Outer cover for a bench plate washer with mains inside, 500 a year.

Datum: left side, front and bench. The front is that of a nose cemented to the cover, whose own front rim lies at y 7.5. Nine M4 nuts sit at z 30 in chassis flanges that lean in 3 degrees: both sides at y 50, 280 and 494, the rear at x 24, 304 and 440.

A plate holder, 101 mm high, moves within x 273 to 437 from y 25 rearward. Above it a head, x 269 to 441, rises to z 183 at its rear edge and must slide off forward from y 335. A latch pin just behind it, at x 355 and y 343, rises to z 190. Behind that, guides and cables reach z 200. Left of x 246 contents reach z 160 at the rear. A motor lifts the head's carrier to z 183, where it could pinch a finger under the edge of the cover's opening; a lip 18 mm deep is cemented behind that edge, to meet the finger with a broad face.

A touchscreen, 116 x 86 mm visible, hangs from four M3 screws on 156 x 96 mm; users look down on it. Hose couplers at the left side need y 318 to 476 open up to z 113; rear sockets need x 44 to 282 open up to z 148. Fan air must get out. Users wipe and splash it. A tub under the plate holder catches what falls in there, and a steel lid roofs the mains parts at the rear.

One shell without joints keeps splashes out except at its openings, and 500 a year suits a one-sided forming tool. So the cover is thermoformed from ABS of flame class V0, with a 3 mm wall, and all openings are routed afterwards.

Its sides lean 3 degrees, as the flanges do, which also frees it from the tool. Outer edges are rounded to 5 mm.

The height follows the contents: a deck at z 105 over the holder, a console at 174 on the left, and a hood at 210 over the guides. A 22 degree slope joins deck and console and turns the screen toward the user. Its four screws are countersunk, so a film can lie over them.

The bay opening is 181 mm wide and runs on into the hood's front, up to z 190, and 3 mm higher in an arch over the latch pin, so the head comes off forward. That upper part is routed at 45 degrees, which leaves a sharp inner edge; the cover must not be used without the lip behind it. Two notches bare the connections. Ten 5 mm slots at the hood's rear edge let the air out. They are open upward too, so the machine must not run without the lid over its mains parts.

CAD program (CadQuery, mm):

```python
"""Cover."""

import math
import cadquery as cq

WIDTH, DEPTH, HEIGHT = 466, 517, 210
FRONT_Y = 7.5  # front rim; the nose stands out to y = 0
RIM_Z = 12
DRAFT = 3
WALL = 3
EDGE_R = 5
DECK_Z, CONSOLE_Z, CONSOLE_X = 105, 174, 246
SLOPE_FOOT_Y, SLOPE_TOP_Y = 184, 352
HOOD_FOOT_Y, HOOD_FRONT_Y, HOOD_CREASE_Y = 336, 346, 414
HOOD_FOOT_X, HOOD_TOP_X = 243, 251
BAY_LEFT, BAY_RIGHT, BAY_FRONT, BAY_R = 262, 443, 29, 3.5
MOUTH_Z, ARCH_W, ARCH_H = 190, 40, 3.5  # opening in the hood, and its arch over the latch
MOUTH_TILT = 45  # the opening is routed at this slant
VENTS, VENT_PITCH, VENT_W, VENT_X, VENT_Y, VENT_Z = 10, 20, 5, 352, 502, 159
SIDE_NOTCH = (318, 476, 113)  # from, to, height: bares the hose couplers
REAR_NOTCH = (44, 282, 148)  # bares the rear sockets
NOTCH_R = 6
COVER_SCREW_Y, COVER_SCREW_X, COVER_SCREW_Z = (50, 280, 494), (24, 304, 440), 30  # in the sides and the rear
SCREEN_X, SCREEN_UP = 124.5, 90.5  # its middle; up is measured along the slope
SCREEN_WINDOW = (116, 86)
BAY_X = 355
CLEAR = {3: 3.4, 4: 4.5, 5: 5.5}
CONE_SINK = {3.4: 6.72, 4.5: 8.96}  # by the hole under it


def lean(z):
    """How far the cover's sides stand in from its rim at height z."""
    return (z - RIM_Z) * math.tan(math.radians(DRAFT))


def polar(r, angle):
    return r * math.cos(math.radians(angle)), r * math.sin(math.radians(angle))


def hood_front(z):
    return HOOD_FOOT_Y + (HOOD_FRONT_Y - HOOD_FOOT_Y) * (z - DECK_Z) / (HEIGHT - DECK_Z), z


SLOPE = math.degrees(math.atan2(CONSOLE_Z - DECK_Z, SLOPE_TOP_Y - SLOPE_FOOT_Y))
SCREEN_DY, SCREEN_DZ = polar(SCREEN_UP, SLOPE)
SCREEN = cq.Plane((SCREEN_X, SLOPE_FOOT_Y + SCREEN_DY, DECK_Z + SCREEN_DZ), (1, 0, 0), (0, *polar(1, SLOPE + 90)))
SCREEN_POSTS = (156, 96)
MOUTH = cq.Plane((BAY_X, *hood_front(MOUTH_Z)), (1, 0, 0), (0, *polar(1, MOUTH_TILT + 90)))
OUT, UP = polar(1, DRAFT)
COVER_SCREWS = [
    (cq.Plane((lean(COVER_SCREW_Z), 0, COVER_SCREW_Z), (0, 1, 0), (-OUT, 0, UP)), COVER_SCREW_Y),
    (cq.Plane((WIDTH - lean(COVER_SCREW_Z), 0, COVER_SCREW_Z), (0, 1, 0), (OUT, 0, UP)), COVER_SCREW_Y),
    (cq.Plane((0, DEPTH - lean(COVER_SCREW_Z), COVER_SCREW_Z), (1, 0, 0), (0, OUT, UP)), COVER_SCREW_X),
]


def outline(workplane, points, inset=0):
    sketch = workplane.polyline(points).close()
    return sketch.offset2D(-inset, "intersection") if inset else sketch


def rounded(workplane, w, h, r):
    return workplane.rect(w - 2 * r, h - 2 * r).offset2D(r)


def lump(side, front, wall, edge=EDGE_R):
    """What two outlines have in common, seen from the side and from the front, with round edges."""
    across = outline(cq.Workplane("YZ", origin=(-DEPTH, 0, 0)), side, wall).extrude(2 * DEPTH)
    along = outline(cq.Workplane("XZ", origin=(0, -DEPTH, 0)), front, wall).extrude(-(2 * DEPTH + 1))
    return (
        across.intersect(along)
        .edges()
        .filter(lambda e: e.Center().z > 0)  # all but those of the base
        .fillet(edge - wall)
    )


def cover_skin(wall=0):
    """The cover's outside, or with wall its inside; it runs on below the rim."""
    low, high = -10, HEIGHT + 20
    left, right = (lambda z: (lean(z), z)), (lambda z: (WIDTH - lean(z), z))
    front, rear = (lambda z: (FRONT_Y + lean(z), z)), (lambda z: (DEPTH - lean(z), z))
    console = lambda z: (CONSOLE_X + lean(CONSOLE_Z) - lean(z), z)
    hood_left = lambda z: (HOOD_FOOT_X + (HOOD_TOP_X - HOOD_FOOT_X) * (z - CONSOLE_Z) / (HEIGHT - CONSOLE_Z), z)
    run_y, run_z = polar(40, SLOPE)
    slope_start = (SLOPE_FOOT_Y - run_y, DECK_Z - run_z)
    deck = lump(
        [front(low), (HOOD_CREASE_Y, low), (HOOD_CREASE_Y, DECK_Z), front(DECK_Z)],
        [left(low), right(low), right(high), left(high)],
        wall,
    )
    console_lump = lump(
        [(slope_start[0], low), rear(low), rear(CONSOLE_Z), (SLOPE_TOP_Y, CONSOLE_Z), slope_start],
        [left(low), console(low), console(high), left(high)],
        wall,
    )
    # runs the console's top into the hood
    bridge = lump(
        [(SLOPE_TOP_Y + 8, low), rear(low), rear(CONSOLE_Z), (SLOPE_TOP_Y + 8, CONSOLE_Z)],
        [(CONSOLE_X - 40, low), (CONSOLE_X + 40, low), (CONSOLE_X + 40, high), (CONSOLE_X - 40, high)],
        wall,
    )
    hood = lump(
        [hood_front(low), rear(low), rear(CONSOLE_Z), (HOOD_CREASE_Y, HEIGHT), hood_front(HEIGHT)],
        [hood_left(low), right(low), right(high), hood_left(high)],
        wall,
    )
    return deck.union(console_lump).union(bridge).union(hood)


def bay_opening():
    length = HOOD_FOOT_Y - 10 - BAY_FRONT
    middle = ((BAY_LEFT + BAY_RIGHT) / 2, BAY_FRONT + length / 2, DECK_Z)
    return rounded(cq.Workplane("XY", origin=middle), BAY_RIGHT - BAY_LEFT, length, BAY_R).extrude(10, both=True)


def hood_mouth():
    """The opening in the hood, seen along the slant at which it is routed."""
    left, right, low = BAY_LEFT - BAY_X, BAY_RIGHT - BAY_X, -90
    return (
        cq.Workplane(MOUTH)
        .workplane(offset=10)
        .moveTo(-ARCH_W / 2, 0)
        .lineTo(left, 0)
        .lineTo(left, low)
        .lineTo(right, low)
        .lineTo(right, 0)
        .lineTo(ARCH_W / 2, 0)
        .threePointArc((0, ARCH_H * math.sin(math.radians(MOUTH_TILT))), (-ARCH_W / 2, 0))
        .close()
        .extrude(-85)
        .edges(cq.selectors.ParallelDirSelector(MOUTH.zDir))
        .filter(lambda e: abs(e.Center().x - BAY_X) > ARCH_W)
        .fillet(BAY_R)
    )


def notch(workplane, start, end, height):
    return rounded(workplane.center((start + end) / 2, 0), end - start, 2 * height, NOTCH_R).extrude(21)


below_rim = cq.Workplane("XY", origin=(0, 0, RIM_Z)).rect(3 * WIDTH, 3 * DEPTH).extrude(-HEIGHT)
vents = (
    cq.Workplane("XZ", origin=(VENT_X, VENT_Y, (VENT_Z + HEIGHT) / 2))
    .rarray(VENT_PITCH, 1, VENTS, 1)
    .slot2D(HEIGHT - VENT_Z + VENT_W, VENT_W, 90)
    .extrude(-20)
)

cover = (
    cover_skin()
    .cut(cover_skin(WALL))
    .cut(below_rim)
    .cut(bay_opening())
    .cut(hood_mouth())
    .cut(rounded(cq.Workplane(SCREEN), *SCREEN_WINDOW, BAY_R).extrude(2 * WALL, both=True))
    .copyWorkplane(cq.Workplane(SCREEN))
    .rarray(*SCREEN_POSTS, 2, 2)
    .cskHole(CLEAR[3], CONE_SINK[CLEAR[3]], 90, depth=2 * WALL)  # a film hides them
    .cut(notch(cq.Workplane("YZ", origin=(-1, 0, 0)), *SIDE_NOTCH))
    .cut(notch(cq.Workplane("XZ", origin=(0, DEPTH + 1, 0)), *REAR_NOTCH))
    .cut(vents)
)
for plane, places in COVER_SCREWS:
    screws = cq.Workplane(plane).pushPoints([(p, 0) for p in places]).circle(CLEAR[4] / 2)
    cover = cover.cut(screws.extrude(2 * WALL, both=True))

result = cover
```
